At the back of a 60 mm stepper motor this piece centres the stator, guides the sliding bearing and carries an encoder. Heights are from its outer face, rearward positive. The stator, bore 35.14 mm, starts at -15 mm; the air gap is 0.07 mm. Its winding and leads fill a ring 36.9 to 52.8 mm across up to -6.3 mm, and at 0° their tied bundle reaches -4.5 mm. A 26 mm bearing lies from -12.6 to -4.6 mm, with 2.3 mm of spring and shim behind it; an 8 mm shaft passes out. Four M3 tie screws, heads 6 x 2.4 mm, enter at (-15.5, 25.5) mm and its quarter turns. An encoder board rests at 3.5 mm on two M2.5 screws, on a 41 mm circle at 45° and 225°; its reader's 1.96 mm pegs reach down to 0.6 mm at (±6, 12) mm. A 54 mm cover, 50.4 mm inside, takes M2.5 screws at 135° and 315° on that circle, in columns 8.8 mm wide; at 0° the inner lip of its cable outlet, 10 mm wide, comes down to the outer face. At 0° a lead bush, 6 mm at the neck and 9 mm at the lip, stands 10.7 mm up from the stator. 3,000 a year.

So many posts, bosses and notches on one wall make this a die casting, in A380. Machining is kept for fits, faces and screw holes.

The air gap depends on a 35.15 mm spigot, 1.5 mm high, turned in one chucking with the 26 mm bearing pocket. The pocket is H6, so the bearing can slide under its spring, and its floor lies at -2.3 mm.

The encoder reader is placed by its pegs. Their 2 mm holes are reamed from the bearing seat, in bosses 3 mm high, which gives 2.4 mm of engagement. Board posts are 3.5 mm high. Ribs behind the 3 mm floor lengthen all four M2.5 threads.

A broken ring, 1.5 mm high, centres the cover with 0.25 mm of play. The cover's rim laps over the tie screws, so their counterbores are 2.6 mm deep and the heads lie 0.2 mm below the face.

The lead notch is open toward the stator, so the bush goes in first. Its two square shoulders take the pull of the leads.

The model, in CadQuery:

```python
"""Rear bell."""

import math
import cadquery as cq

EDGE = 0.3  # edge break
LEAD_IN = 0.5  # chamfer at fits
FIRM = 0.01  # a spigot's oversize: the middle of k6
POINT = 140  # angle of a drill's point
CLEAR_HOLE = {2.5: 2.9, 3: 3.4, 4: 4.5}
FRAME = 60
RELIEF = 10  # corner relief, along each side
RELIEF_R = 3
FRONT_L = 12.5
REAR_L = 15
DRAFT = 1
CORE_DRAFT = 3
FLOOR_T = 3
FLOOR_R = 1
ROOM_D = 54  # room for the end turns
BOSS_D = 36  # bearing boss
SPIGOT_H = 1.5  # centres the bell in the stator's bore
SPIGOT_RELIEF = 0.4
RIB_W = 6
RIB_H = 3
RIB_ANGLE = 45
REAR_HOLE = 11
TIE_AT = (15.5, 25.5)  # one of four cored holes; the tie screws stand at its mirror image
TIE_SINK_D = 6.5
TIE_SINK = 2.6
LIGHTEN_D = 3.6  # cored holes in the four lobes without a screw
LIGHTEN_LEFT = 3.5
ROTOR_D = 35
AIR_GAP = 0.07
BORE_D = ROTOR_D + 2 * AIR_GAP
BEARING_D = 26
REAR_SEAT = 2.3  # outer face to the pocket's floor
POST_D = 6
POST_H = 3.5
POST_PCD = 41
BOARD_ANGLES = (45, 225)
COVER_ANGLES = (135, 315)
PEG_AT = (6, 12)  # the reader's two pegs pass the board and stand in reamed holes of the rear bell
PEG_HOLE = 2
PEG_BOSS_D = 4.5
PEG_BOSS_R = 0.5
PEG_BOSS_H = 3
PEG_DRILL = 1.9
PEG_DRILLED = 3.6
COVER_D = 54
COVER_WALL = 1.8
COLUMN_D = 8.8
COLUMN_R = 2
REGISTER_H = 1.5
REGISTER_T = 1.6
REGISTER_PLAY = 0.5
LEAD_OUT_Z = -7.5
LEAD_OUT_W = 6  # in the wall
LEAD_OUT_LIP = 1.5  # square, on each side, in a recess of the wall
LEAD_OUT_INSIDE = 26.4  # axis to the lip's back
LEAD_OUT_SHOULDER = 28.3
LEAD_OUT_WALL = 1.1
LEAD_OUT_PLAY = 0.05
LEAD_OUT_HOLE = 4.2
CABLE_OUT_W = 7.2
CABLE_OUT_LIP = 1.4


def tan(degrees):
    return math.tan(math.radians(degrees))


def turned(point, degrees):
    c, s = math.cos(math.radians(degrees)), math.sin(math.radians(degrees))
    return (point[0] * c - point[1] * s, point[0] * s + point[1] * c)


def polar(radius, degrees):
    return turned((radius, 0), degrees)


def pattern(point, count, start=0):
    return [turned(point, start + 360 * k / count) for k in range(count)]


def revolved(points):
    """A closed outline of (radius, z), revolved about z."""
    return cq.Workplane("XZ").polyline(points).close().revolve(360, (0, 0, 0), (0, 1, 0))


def blind_hole(d, depth, drill, drilled):
    """What a drill and the tap or reamer after it take out, from z = 0 down."""
    core = drill / 2
    return revolved([(0, 0), (d / 2, 0), (d / 2, -depth), (core, -depth), (core, -drilled), (0, -drilled - core / tan(POINT / 2))])


TIE_HOLES = pattern(TIE_AT, 4)
SPARE_HOLES = pattern((-TIE_AT[0], TIE_AT[1]), 4)  # the tie screws stand here, the cored holes at TIE_HOLES
BOARD_SCREWS = [polar(POST_PCD / 2, a) for a in BOARD_ANGLES]
COVER_SCREWS = [polar(POST_PCD / 2, a) for a in COVER_ANGLES]
PEGS = [(side * PEG_AT[0], PEG_AT[1]) for side in (-1, 1)]


def frame_outline(width):
    """The square with its four corners relieved."""
    return (
        cq.Sketch()
        .rect(width, width)
        .rarray(width, width, 2, 2)
        .rect(2 * RELIEF, 2 * RELIEF, mode="s")
        .reset()
        .vertices()
        .fillet(RELIEF_R)
        .reset()
    )


def bell_room(length):
    """The cored room round the bearing boss: a ring for the end turns, and four pockets between the ribs that carry the tapped holes."""
    rib_top = -FLOOR_T - RIB_H
    lean, flare = (FRONT_L + rib_top) * tan(CORE_DRAFT), (length - FRONT_L) * tan(CORE_DRAFT)
    # drawn with the ribs along x and y, then turned
    pockets = (
        cq.Sketch()
        .circle(ROOM_D / 2 - lean)
        .circle(BOSS_D / 2 + lean, mode="s")
        .rect(ROOM_D + 2, RIB_W, mode="s")
        .rect(RIB_W, ROOM_D + 2, mode="s")
        .vertices()
        .fillet(2 * FLOOR_R)
        .reset()
    )
    ring = revolved([(BOSS_D / 2 - flare, -length), (ROOM_D / 2 + flare, -length), (ROOM_D / 2 - lean, rib_top), (BOSS_D / 2 + lean, rib_top)])
    return (
        cq.Workplane("XY", origin=(0, 0, rib_top))
        .placeSketch(pockets)
        .extrude(RIB_H, taper=CORE_DRAFT)
        .faces(">Z")
        .edges()
        .fillet(FLOOR_R)
        .union(ring)
        .rotate((0, 0, 0), (0, 0, 1), RIB_ANGLE)
    )


def cored_holes(length, points):
    """Lighten the lobes from the stator face."""
    return (
        cq.Workplane("XY", origin=(0, 0, -length))
        .pushPoints(points)
        .circle(LIGHTEN_D / 2)
        .extrude(length - LIGHTEN_LEFT, taper=CORE_DRAFT)
        .faces(">Z")
        .edges()
        .fillet(FLOOR_R)
    )


def bell_shell(length, spare_holes):
    """The bell as cast, without its lead notch and what stands on its outer face: outer face at z = 0, stator face at -length."""
    return (
        cq.Workplane("XY")
        .placeSketch(frame_outline(FRAME))
        .extrude(length, taper=DRAFT)
        .rotate((0, 0, 0), (1, 0, 0), 180)
        .cut(bell_room(length))
        .cut(cored_holes(length, spare_holes))
    )


def spigot_outline(length):
    """(radius, z) from the spigot's end to its root, which lies behind the stator face."""
    r, end = (BORE_D + FIRM) / 2, -length - SPIGOT_H
    return [(r - EDGE, end), (r, end + EDGE), (r, SPIGOT_RELIEF - length)]


def rear_seat_outline():
    seat, end = BEARING_D / 2, -REAR_L - SPIGOT_H
    return [(seat + LEAD_IN, end), (seat, end + LEAD_IN), (seat, -REAR_SEAT), (REAR_HOLE / 2, -REAR_SEAT)]


def bore(outline):
    """What lies between the axis and an outline of (radius, z)."""
    return revolved([(0, outline[0][1]), *outline, (0, outline[-1][1])])


LEAD_NOTCH_H = REAR_L + LEAD_OUT_Z + LEAD_OUT_HOLE / 2 + LEAD_OUT_WALL
LEAD_LIP_W = LEAD_OUT_W + 2 * LEAD_OUT_LIP


def lead_notch():
    """The way of the leads through the wall; the outlet's lip lies behind its two square shoulders."""
    shoulder, play = LEAD_OUT_SHOULDER + LEAD_OUT_PLAY, 2 * LEAD_OUT_PLAY
    inside, outside = LEAD_OUT_INSIDE - 1, FRAME / 2 + 1
    plan = (
        cq.Sketch()
        .push([((inside + shoulder) / 2, 0)])
        .rect(shoulder - inside, LEAD_LIP_W + play)
        .reset()
        .push([((LEAD_OUT_INSIDE + outside) / 2, 0)])
        .rect(outside - LEAD_OUT_INSIDE, LEAD_OUT_W + play)
        .reset()
        .clean()
    )
    return cq.Workplane("XY", origin=(0, 0, -REAR_L)).placeSketch(plan).extrude(LEAD_NOTCH_H + play, taper=DRAFT)


def cover_register():
    """The cover's register, broken at the cover's columns, at the posts and at the cover's cable outlet."""
    register = COVER_D / 2 - COVER_WALL - REGISTER_PLAY / 2
    gap = (COLUMN_D + 2 * COLUMN_R, COLUMN_D + 3 * COLUMN_R)
    plan = (
        cq.Sketch()
        .circle(register)
        .circle(register - REGISTER_T, mode="s")
        .push(BOARD_SCREWS)
        .rect(*gap, angle=BOARD_ANGLES[0], mode="s")
        .reset()
        .push(COVER_SCREWS)
        .rect(*gap, angle=COVER_ANGLES[0], mode="s")
        .reset()
        .push([(register, 0)])
        .rect(4 * REGISTER_T, CABLE_OUT_W + 3 * CABLE_OUT_LIP, mode="s")
        .reset()
    )
    return cq.Workplane("XY").placeSketch(plan).extrude(REGISTER_H, taper=CORE_DRAFT)


def rear_bell_body():
    # posts for the encoder board
    posts = cq.Workplane("XY").pushPoints(BOARD_SCREWS).circle(POST_D / 2).extrude(POST_H, taper=CORE_DRAFT)
    # bosses for the reader's pegs
    bosses = cq.Workplane("XY").pushPoints(PEGS).circle(PEG_BOSS_D / 2).extrude(PEG_BOSS_H, taper=CORE_DRAFT)
    return (
        bell_shell(REAR_L, TIE_HOLES)
        .cut(lead_notch())
        .union(cover_register())
        .union(posts)
        .union(bosses)
        .edges("%CIRCLE")
        .filter(lambda e: abs(e.Center().z) < 1e-3 and abs(e.radius() - PEG_BOSS_D / 2) < 1e-3)
        .fillet(PEG_BOSS_R)
    )


bell = (
    rear_bell_body()
    .cut(cq.Workplane("XY", origin=(0, 0, SPIGOT_RELIEF - REAR_L)).circle(BOSS_D / 2 + 1).extrude(-SPIGOT_H))
    .union(bore(spigot_outline(REAR_L)))
    .cut(bore([*rear_seat_outline(), (REAR_HOLE / 2, 0)]))
    .copyWorkplane(cq.Workplane("XY"))
    .pushPoints(SPARE_HOLES)
    .cboreHole(CLEAR_HOLE[3], TIE_SINK_D, TIE_SINK)
    .copyWorkplane(cq.Workplane("XY", origin=(0, 0, POST_H)))
    .pushPoints([*BOARD_SCREWS, *COVER_SCREWS])
    .hole(2.5)
)
for x, y in PEGS:
    bell = bell.cut(blind_hole(PEG_HOLE, PEG_BOSS_H, PEG_DRILL, PEG_DRILLED).translate((x, y, PEG_BOSS_H)))

result = bell
```
